- Soft copper tube, 12.7 mm outside, runs through a straightening and cutting machine at up to 60 m/min. This piece leads its end into the next station.
- It sits in a plain 20 mm bore on the tube's line. The blocks that hold it are 16 to 19 mm long, and a set screw in each presses on its side.
- A new tube end may arrive 2 mm off the line.
- The tube must not be scratched or shaved. There is no oil.
- It is exchanged when the machine changes to another tube size, so it must come out by hand.
- Three to a machine, 360 a year.

Dry copper rubs here all day, so the surface must stay smooth and hard. I turn the bush from 100Cr6, harden it and grind the outside to 19.96, a sliding fit in the 20 mm seat. The copper touches only the bore, the mouth and the edge where it leaves, so I polish all three after hardening, to Ra 0.4 or better.

The bore is 13.5, which leaves 0.4 mm all round a 12.7 tube. Over the last 6 mm it opens to 17.1. That mouth takes an end up to (17.1 − 12.7)/2 = 2.2 mm off the line and brings it in on a slope of about 17°, without a step to shave it. The wall at the mouth is still 1.4 mm before the outer chamfer.

A length of 22 is 3 mm more than the longest seat, so an end stands out to push or pull on when the bush is changed. Both outer ends have a 0.5 chamfer to enter the seat.

The bore's far end, where the tube leaves, has a radius of 1 mm, polished with the bore. Left plain it would be a sharp, hard corner, and a tube that lies against it could be scratched or shaved. The wall of 3.2 mm has room for the radius beside the outer chamfer: 3.2 − 1 − 0.5 = 1.7 mm of the end face stays flat.

The part in CadQuery (millimetres):

```python
"""Guide bush."""

import cadquery as cq


def both(size, middle=0):
    return middle - size / 2, middle + size / 2


RUN = 0.04  # the bush's play in its seat, on the diameter
LEAD_IN = 0.5
EXIT_R = 1  # on the bore's edge where the tube leaves; polished with the bore
BUSH_D, BUSH_L, BUSH_BORE = 20, 22, 13.5


def tube_bush(length):
    """The bell mouth is at +Z."""
    (back, mouth), outside, bore = both(length), (BUSH_D - RUN) / 2, BUSH_BORE / 2
    bell = (
        cq.Workplane("XZ")
        .polyline([(0, mouth - 6), (bore, mouth - 6), (bore + 1.8, mouth), (0, mouth)])
        .close()
        .revolve(360, (0, 0), (0, 1))
    )
    return (
        cq.Workplane("XY", origin=(0, 0, back))
        .circle(outside)
        .extrude(length)
        .edges("%CIRCLE")
        .chamfer(LEAD_IN)
        .faces(">Z")
        .workplane()
        .hole(BUSH_BORE)
        .cut(bell)
        .faces("<Z")
        .edges(cq.selectors.RadiusNthSelector(0))  # the bore's edge, not the outer chamfer's
        .fillet(EXIT_R)
    )


result = tube_bush(BUSH_L)
```
